Two of these hold the front pivot of a rear trailing arm on a vehicle's frame.
- Datum: the pivot's axis, which runs across the vehicle; M12 bolt.
- Frame: the rear face of a 40 mm square steel tube, 40 mm ahead of datum. The tube's middle is 5 mm below datum.
- The pair clamps the pivot's inner sleeve and its shims, 68 mm long in all.
- Load on the pair, spring fully compressed and peak drive in reverse: 2.8 kN vertical and 2.5 kN fore and aft. In bends, 0.7 kN sideways.
- Nothing lower than 35 mm below datum, for ground clearance.
- Constant tyre spray.
- 480 a year.

Half the load on each lug is 1.4 kN vertical at 40 mm from the tube. I use 6 mm S235 plate, laser cut and welded edge-on to the tube. Its root is 32 mm high, which leaves 4 mm of the tube's face above and below for the weld. Bending there is 56 N m on 1024 mm³, or 55 MPa; the fore-and-aft force adds about 13.

Sideways the plate is weak: 350 N at 40 mm gives 73 MPa even if each lug stands alone. In fact the clamped sleeve ties the two together.

Round the bolt the lug grows to 50 mm high, which leaves almost 19 mm of metal beside the hole and ends 25 below the axis, inside the clearance limit. The 12.5 mm hole is drilled after welding, since welding would pull a pair out of line.

The part in CadQuery (millimetres):

```python
"""Swing lug."""

import cadquery as cq

TUBE = 40
KEEL_Z = 150
BAY_Y = 270
PLATE_T = 6
LOWER_Z = 155
PIVOT_HOLE = 12.5
SWING_Y = 330

back = BAY_Y + TUBE / 2 - SWING_Y

result = (
    cq.Workplane("XY", origin=(0, 0, -PLATE_T / 2))
    .polyline([
        (back, KEEL_Z - 16 - LOWER_Z),
        (-10, -25),
        (25, -25),
        (25, 25),
        (-10, 25),
        (back, KEEL_Z + 16 - LOWER_Z),
    ])
    .close()
    .extrude(PLATE_T)
    .edges(cq.selectors.BoxSelector((-11, -26, -1), (-9, 26, 1))).fillet(20)
    .edges(cq.selectors.BoxSelector((24, -26, -1), (26, 26, 1))).fillet(22)
    .faces(">Z").workplane(origin=(0, 0, 0))
    .hole(PIVOT_HOLE)
)
```
